Job: carry 0.33 A at 24 V from a cable plug, through a moulded socket base, into a contact inside a closed motor housing. Two per motor, so 80,000 a year.

Heights are from the underside of the socket's base, which is 3.6 mm thick and is moulded round the pin.
- Above: the plug's contact takes a 1.2 mm pin that stands 4.5 mm out of the base.
- Below: a sprung contact for a 1.2 mm pin. Its mouth is at -8.2, it is 2.8 deep overall, with a closed floor 0.2 thick, and its funnel is 1.7 mm wide.

The lower end is plugged in blind when the socket is screwed down, and the contact may lie about half a millimetre to one side. Plugging and unplugging the cable must not shift the pin in its base.

Both contacts ask for 1.2 mm, so the pin is one straight brass wire, 18.7 mm long. At this number I head it cold in one blow, which forms the collar without waste, and gold plate it for the sprung contacts.

It reaches from 8.1 down to -10.6. That puts 2.4 mm into the lower contact and leaves 0.4 to the contact's outer end. The floor takes 0.2 of that and 0.2 stays free, so the socket's base seats before the pin bottoms.

Both ends taper by 0.3 a side to a tip of 0.6 mm. A funnel 1.7 wide then catches the tip up to 0.85 - 0.3 = 0.55 mm off centre, which covers the blind plugging.

A collar, 1.9 across and 0.6 thick, sits in the middle of the base's thickness with 1.5 mm of plastic on each side. It takes the plug's push and its pull.

CAD program (build123d, mm):

```python
"""Brake pin."""

from build123d import *

LEAD_IN = 0.3
TERMINAL_TOP = 23.4
BRAKE_CONTACT = (1.9, 2.8)
BRAKE_SOCKET_AT = (9.6, 31.6, 58, -13)
PIN_D = 1.2
PIN_UP = 4.5
BRAKE_BASE = (18.6, 15.6, 3.6)
PIN_COLLAR, PIN_DOWN = (1.9, 0.6), BRAKE_SOCKET_AT[1] - TERMINAL_TOP + BRAKE_CONTACT[1] - 0.4


def section(*points):
    """Half a section through the axis, from (radius, z) points."""
    with BuildSketch(Plane.XZ) as half:
        Polygon(*points, align=None)
    return half.sketch


def brake_pin_outline():
    """Pointed at both ends: the lower one finds its contact inside the shut housing."""
    pin, collar, top = PIN_D / 2, PIN_COLLAR[0] / 2, BRAKE_BASE[2] + PIN_UP
    low = (BRAKE_BASE[2] - PIN_COLLAR[1]) / 2
    return [(0, -PIN_DOWN), (pin - LEAD_IN, -PIN_DOWN), (pin, LEAD_IN - PIN_DOWN), (pin, low), (collar, low), (collar, low + PIN_COLLAR[1]),
            (pin, low + PIN_COLLAR[1]), (pin, top - LEAD_IN), (pin - LEAD_IN, top), (0, top)]


with BuildPart() as pin:
    revolve(section(*brake_pin_outline()), Axis.Z)

result = pin.part
```
